Six cables cross a cart's battery bay from one side to the other, in the 80 mm gap between two heavy packs that are lowered in by crane. They are 10, 10, 8, 6, 6 and 5 mm thick and must be kept from being crushed or chafed. The floor of the gap is a steel tray with two M6 threads on its middle line, 220 mm either side of the centre. The packs are 640 mm long and 260 high. Beyond 260 mm from the centre, the cables climb, to 65 mm above the tray at 360 mm. They are laid in from above while the packs are out. Forty pieces a year.

An open channel lets the cables be laid in from above, and its walls keep a descending pack off them along its whole length. I fold it from 1.5 mm galvanised sheet, which needs no paint.

Side by side the six cables take 45 mm, so 60 mm inside has room for them even in one layer. Outside it is 63 mm wide, which keeps 8.5 mm from each pack. The walls reach 65 mm above the tray, a height that the cables reach only beyond the packs. As that is more than the channel's width, the second bend takes a tall gooseneck punch, which clears the first wall.

It is 640 mm long, like the packs, ending 320 mm from the centre. The cables begin to climb 60 mm before that, and leave through the open ends instead of bending over a wall. Two 6.6 mm holes in the floor take the M6 screws.

A channel of 560 mm would fall 40 mm short of the packs at each end, just where the cables rise, and a pack that comes down askew could crush them there. Walls of 45 mm would be too low: at the packs' ends the cables have climbed 0.6 x 65 = 39 mm, which puts the top of a 10 mm cable at about 49 mm.

The model, in CadQuery:

```python
"""Cable duct."""

import cadquery as cq

DUCT_W, DUCT_H, DUCT_L, DUCT_T, DUCT_SCREWS = 60, 65, 640, 1.5, (-220, 220)  # as long as the packs
CLEAR = {3: 3.4, 4: 4.5, 5: 5.5, 6: 6.6, 8: 9, 10: 11, 12: 13.5, 16: 17.5}
STANDING = (True, True, False)

channel = (
    cq.Workplane("XY", origin=(0, 0, DUCT_T))
    .box(DUCT_W, DUCT_L, DUCT_H - DUCT_T, centered=STANDING)
    .edges("|Y and <Z")
    .fillet(DUCT_T)
)
bores = (
    cq.Workplane("XY")
    .pushPoints([(0, y) for y in DUCT_SCREWS])
    .circle(CLEAR[6] / 2)
    .extrude(DUCT_T)
)
duct = (
    cq.Workplane("XY")
    .box(DUCT_W + 2 * DUCT_T, DUCT_L, DUCT_H, centered=STANDING)
    .edges("|Y and <Z")
    .fillet(2 * DUCT_T)
    .cut(channel)
    .cut(bores)
)

result = duct
```
